We need a vented tank for a rack chiller: at least 2.5 l of deionized water at 10 to 35 °C, filled and read from the front.

Datum: x from the tank's middle plane, y forward from the front panel's face, z from the case's underside.

- Shelves: z 56 at y −280 to −224, z 112 at y −101 to −70. The rear one turns up at y −280, to z 80, and stops the tank there; 3 mm foam lies between.
- Pump: hose at the +x side, y −202, z 88. Its head reaches z 154 and must stay flooded.
- Return: from below, x −10, y −177.
- Float switch: from above, y −127, down to z 153.
- Bought hose barbs have 15 mm roots, threaded necks 30 mm.
- Panel slot: 45 wide, z 126 to 298. A door closes at y 60.

Room: x −50 to 50, y from −303, z to 308. From y −133 forward, a filter and hoses fill everything below z 108. Build rate: 1,500 a year.

Rotomoulded HDPE makes this hollow shape in one piece, stands deionized water and lets bought fittings be welded on. At 1,500 a year its mould costs far less than a blow mould.

The rear half reaches down to z 59, beside the pump; the front half stops at z 115, above the filter. Up to the full mark at z 233 the inside holds 84 × (132 × 171 + 133 × 115) mm³ = 3.2 l, before corner radii. The low mark at z 170 is 16 mm above the pump's head, which therefore stays flooded.

A strip 30 mm wide comes 13 mm out through the panel slot, and the level shows through its 3 mm wall beside both raised marks. Above it a 40 mm stub leans forward at 45° for the filler neck, so water can be poured from the front without the neck standing far out.

The main body's outer corners are rounded 10 to 12 mm to keep the wall even. Strip, stub and step are symmetrical about the middle plane, where the mould parts. Holes for the fittings are drilled.

The model, in CadQuery:

```python
"""Tank.

Here x runs from the case's middle, with the tank's middle plane at -165, and y from
the case's rear, with the front panel's face at 547. z is the brief's.
"""

import cadquery as cq

X, Y, Z = cq.Vector(1, 0, 0), cq.Vector(0, 1, 0), cq.Vector(0, 0, 1)
X_TANK, TANK_WIDE, Y_TANK, Z_TANK, TANK_WALL = -165, 90, (270, 541), (115, 268), 3
Y_SUMP = 408
Z_SUMP = 59
TANK_ROUND = 10
NECK_D = 40
NECK_MOUTH = cq.Vector(X_TANK, 574, 282)
NECK_WAY, NECK_LONG, NECK_HOLE = (Y + Z).normalized(), 17, 30
NECK_FOOT = NECK_MOUTH - NECK_WAY * NECK_LONG  # the threaded neck is welded onto the tank's stub here
NOSE_WIDE, Y_NOSE, Z_NOSE, LEVEL_MARKS = 30, 560, (134, 262), (170, 233)  # the sight strip runs up into the neck; its marks are low and full
PUMP = cq.Vector(-14, 345, 88)
DRAIN_TEE = cq.Vector(-100, 370, 41)
TANK_OUT, TANK_IN = cq.Vector(X_TANK + TANK_WIDE / 2, PUMP.y, PUMP.z), cq.Vector(-175, DRAIN_TEE.y, Z_SUMP)
LEVEL = cq.Vector(X_TANK, 420, Z_TANK[1])
SPIGOT_HOLE = 15


def rod(a, b, d):
    return cq.Solid.makeCylinder(d / 2, (b - a).Length, a, b - a)


def tank_body(inset):
    (y0, y1), (z0, z1) = Y_TANK, Z_TANK
    step = (Y_SUMP - inset, z0 + inset)
    corner = cq.Vector(X_TANK, *step)
    return (
        cq.Workplane("YZ", origin=(X_TANK, 0, 0))
        .polyline([
            (y0 + inset, Z_SUMP + inset),
            (step[0], Z_SUMP + inset),
            step,
            (y1 - inset, step[1]),
            (y1 - inset, z1 - inset),
            (y0 + inset, z1 - inset),
        ])
        .close()
        .extrude(TANK_WIDE / 2 - inset, both=True)
        .edges("|X")
        .filter(lambda edge: (edge.Center() - corner).Length > 1)
        .fillet(TANK_ROUND + 2 - inset)
        .edges(cq.selectors.NearestToPointSelector(corner.toTuple()))
        .fillet(TANK_ROUND + inset)
        .faces("|X")
        .edges()
        .fillet(TANK_ROUND - inset)
    )


def tank_form(inset):
    """The tank's outside, or with inset its inside."""
    nose = (
        cq.Workplane(origin=(X_TANK, Y_TANK[1] - 6, sum(Z_NOSE) / 2))
        .box(
            NOSE_WIDE - 2 * inset,
            Y_NOSE - Y_TANK[1] + 6 - inset,
            Z_NOSE[1] - Z_NOSE[0] - 2 * inset,
            centered=(True, False, True),
        )
        .edges("|Y")
        .fillet(12 - inset)
        .faces(">Y")
        .edges()
        .fillet(6 - inset)
    )
    # the seam where the nose meets the body
    nose_root = cq.selectors.BoxSelector(
        (X_TANK - NOSE_WIDE / 2 - 1, Y_TANK[1] - 5, Z_NOSE[0] - 1),
        (X_TANK + NOSE_WIDE / 2 + 1, Y_TANK[1] + 1, Z_NOSE[1] + 1),
    )
    form = tank_body(inset).union(nose).edges(nose_root).fillet(2 + inset)

    neck_end = NECK_FOOT - NECK_WAY * inset
    neck_radius = NECK_D / 2 - inset

    def at_neck_root(edge):
        """Whether an edge lies on the neck's round side, clear of its end."""
        places = [point - neck_end for point in edge.positions([0, 0.5, 1])]
        return all(
            abs(place.cross(NECK_WAY).Length - neck_radius) < 0.01 and place.dot(NECK_WAY) < -1
            for place in places
        )

    form = (
        form.union(cq.Workplane(obj=rod(NECK_FOOT - NECK_WAY * 58, neck_end, 2 * neck_radius)))
        .edges()
        .filter(at_neck_root)
        .fillet(2 + inset)
        .edges(cq.selectors.NearestToPointSelector(neck_end.toTuple()))
        .fillet(1)
    )
    for z in () if inset else LEVEL_MARKS:
        mark = cq.Workplane(origin=(X_TANK, Y_NOSE - 1, z)).box(16, 1.6, 1.2, centered=(True, False, True))
        form = form.union(mark)
    return form


result = tank_form(0).cut(tank_form(TANK_WALL))
for point, way, d in (
    (TANK_OUT, X, SPIGOT_HOLE),
    (TANK_IN, Z, SPIGOT_HOLE),
    (NECK_FOOT, NECK_WAY, NECK_HOLE),
    (LEVEL, Z, NECK_HOLE),
):
    result = result.cut(cq.Workplane(obj=rod(point - way * 7, point + way * 7, d)))
```
